This part closes the rear end of a heated water bath and stands it on the bench. Seen from behind, x runs right from the centre and z up from the bench. Depth runs rearward from the line where the steel body enters the part. All in mm.

- Steel body: 328 wide, underside at z 19.5, lower corners of radius 38. It reaches depth 12, where its flanges have 3.9 holes at x ±149, z 120 and 202, and at x ±70, z 35. Screws come from inside.
- Tank: 302 wide, reaching depth 12.3 at its mouth. Its lip hangs down to z 250 and must not rest here.
- Bridge: its flange bears at depth 30. Its M4 screw, at x 79, z 239, comes out whenever the bridge does and may pull up with 160 N.
- Two stick-on pads, 16 across and 2 thick, at x ±116, depth 10.

Half the full bath, 190 N, rests here for years. The water runs at 90 °C weekly, and the outside is wiped with ethanol. We need 2,000 a year.

The hard part is a lasting load on warm plastic. I mould the panel in PC-ABS with 3 mm walls, 335 mm wide and 30 mm deep; its resistance to ethanol is to be tested.

The body hangs on six screw bosses, mainly on the four at the sides: 190 / 4 = 48 N each. A plain boss, 7.4 mm thick and 15 mm long, would see 48 x 15 / 39 mm³ = 18 MPa at its root, and would creep. Upright gussets above and below it, together about 42 mm tall at the root, bring this to an estimated 3 MPa at most, to be tested.

The top edge ends at 249.4 mm, 0.6 mm under the tank's lip, so the lip loads only the steel. The top wall is cut back round the tank's mouth.

Gussets and stiffening ribs are 1.7 mm thick at the root, well under the wall, to limit sink marks outside. The bridge's screw gets a 9 mm boss bored 5 mm for a metal insert, because a thread in plastic would wear with repeated use. Flat soles either side of an arch take the pads.

CAD program (CadQuery, mm):

```python
"""Rear panel."""

from math import radians, tan
import cadquery as cq

PAINT = 0.1  # room for the powder coat
RIM_Z = 255
LIP = 5
TANK_DEPTH = 195
MOUTH_W, MOUTH_L, MOUTH_R = 300, 503, 32
FLOOR_Z = RIM_Z - TANK_DEPTH
CASE_Y = 252
CASE_TOP = RIM_Z - LIP - PAINT
PANEL_TOP = CASE_TOP - 0.5  # the rim lies on the steel ledges, clear of the end panels
PANEL_SCREWS = [(s * x, z) for s in (-1, 1) for x, z in ((149, 120), (149, 202), (70, 35))]
PANEL_SCREW_HOLE = 3.9
GUSSET_SPAN, GUSSET_TIP = 44, (1.2, 8)  # on the bosses of the casing's side walls, which carry the full bath
PANEL_W, PANEL_Y, PANEL_DEPTH, PANEL_R, PANEL_WALL = 335, 240, 30, 54, 3
BEVEL_DEPTH, FRONT_W, FRONT_Z, FRONT_R = 10, 307, 32, 26
ARCH_W, ARCH_H, RIB_T = 178, 16, 1.7
FOOT_H = 2
HEAD_X = -79
REAR_FIXING_Z = 239
REAR_INSERT_D = 5
REAR_INSERT_L = 8


def turned(*profile):
    """A solid of revolution about z, from (radius, z) points."""
    return cq.Workplane("XZ").polyline(profile).close().revolve(360, (0, 0, 0), (0, 1, 0))


def shield(z, width, low, high, radius):
    """A section of an end panel: square shoulders and round lower corners."""
    section = (
        cq.Sketch()
        .push([(0, (low + high) / 2)])
        .rect(width, high - low)
        .reset()
        .vertices("<Y")
        .fillet(radius)
        .reset()
    )
    return section.moved(cq.Location((0, 0, z)))


def drafted(outline, start, end, angle, grow=0):
    """The outline, grown by grow at z = start and narrowing by the draft angle to z = end."""
    less = abs(end - start) * tan(radians(angle))
    return (
        cq.Workplane("XY")
        .placeSketch(
            outline(grow).moved(cq.Location((0, 0, start))),
            outline(grow - less).moved(cq.Location((0, 0, end))),
        )
        .loft(ruled=True)
    )


def arch(grow):
    """The gap between a panel's feet, and the flat soles under them."""
    top, sole = ARCH_H + grow, FOOT_H + 0.2 + grow
    crown = (ARCH_W + grow) / 2
    spring = crown + top - sole  # the flanks rise at 45 degrees
    side = PANEL_W / 2
    return (
        cq.Sketch()
        .polygon([
            (-side, sole - 30), (side, sole - 30), (side, sole), (spring, sole), (crown, top),
            (-crown, top), (-spring, sole), (-side, sole), (-side, sole - 30),
        ])
        .vertices("not (<X or >X or >Y)")
        .fillet(10 - grow)
        .reset()
        .vertices(">Y")
        .fillet(14 + grow)
        .reset()
    )


def panel_ribs(ceiling):
    ribs = cq.Workplane("YX", origin=(0, 170, ceiling))
    uprights = ribs.rarray(1, 90, 1, 3).rect(130, RIB_T).extrude(8, taper=1)
    crossbar = cq.Workplane("YX", origin=(0, 170, ceiling)).rect(RIB_T, 270).extrude(8, taper=1)
    return uprights.union(crossbar)


def boss_gussets(seat, ceiling):
    """A gusset above and one below a screw boss; they end just short of its seat."""
    return (
        cq.Workplane("XY", origin=(0, 0, seat + 0.5))
        .rect(*GUSSET_TIP)
        .workplane(offset=ceiling + 1 - (seat + 0.5))
        .rect(RIB_T, GUSSET_SPAN)
        .loft(ruled=True)
        .cut(cq.Workplane("XY").circle(PANEL_SCREW_HOLE / 2).extrude(ceiling + 2))
    )


def panel_outside():
    """An end panel before it is hollowed: y is the height, z runs from its open edge to its face."""
    return (
        cq.Workplane("XY")
        .placeSketch(
            shield(0, PANEL_W, 0, PANEL_TOP, PANEL_R),
            shield(PANEL_DEPTH - BEVEL_DEPTH, PANEL_W - 0.6, 0.3, PANEL_TOP - 0.3, PANEL_R - 0.3),
            shield(PANEL_DEPTH, FRONT_W, FRONT_Z, PANEL_TOP - 1, FRONT_R),
        )
        .loft(ruled=True)
        .edges(">Z")
        .fillet(2)
        .cut(drafted(arch, PANEL_DEPTH, -2, 0.6))
    )


def panel_room():
    """The hollow behind an end panel, less its ribs and bosses"""
    wall, ceiling = PANEL_WALL, PANEL_DEPTH - PANEL_WALL
    room = (
        cq.Workplane("XY")
        .placeSketch(
            shield(-1, PANEL_W - 2 * wall, wall, PANEL_TOP - wall, PANEL_R - wall),
            shield(ceiling - BEVEL_DEPTH + 1.2, PANEL_W - 2 * wall - 0.6, wall + 0.3, PANEL_TOP - wall - 0.3, PANEL_R - wall - 0.3),
            shield(ceiling, FRONT_W - 1.4, FRONT_Z + 0.7, PANEL_TOP - wall - 0.8, FRONT_R - 0.7),
        )
        .loft(ruled=True)
        .edges(">Z")
        .fillet(1)
        .cut(drafted(arch, PANEL_DEPTH, -2, 0.6, wall))
        .cut(panel_ribs(ceiling))
    )

    seat = CASE_Y - PANEL_Y
    boss = turned((1.45, seat), (3.5, seat), (3.7, ceiling + 1), (0, ceiling + 1), (0, ceiling - 0.5), (1.3, ceiling - 0.5))
    gussets = boss_gussets(seat, ceiling)
    for x, z in PANEL_SCREWS:
        room = room.cut(boss.translate((x, z, 0)))
        if z > FLOOR_Z:
            room = room.cut(gussets.translate((x, z, 0)))

    # the top wall is cut back round the tank
    mouth = (
        cq.Workplane("XY")
        .box(MOUTH_W + 4, 4 * wall, MOUTH_L + 4)
        .edges("|Y")
        .fillet(MOUTH_R + 2)
        .translate((0, PANEL_TOP, -PANEL_Y))
    )
    room = room.union(mouth)

    # boss of the bridge's rear screw
    fixing = (-HEAD_X, REAR_FIXING_Z, PANEL_DEPTH)
    rear_boss = turned((0, -REAR_INSERT_L), (4.5, -REAR_INSERT_L), (4.65, 0), (0, 0))
    rear_hole = cq.Workplane("XY").cylinder(2 * REAR_INSERT_L + 2, REAR_INSERT_D / 2)
    return room.cut(rear_boss.translate(fixing)).union(rear_hole.translate(fixing))


result = panel_outside().cut(panel_room())
```
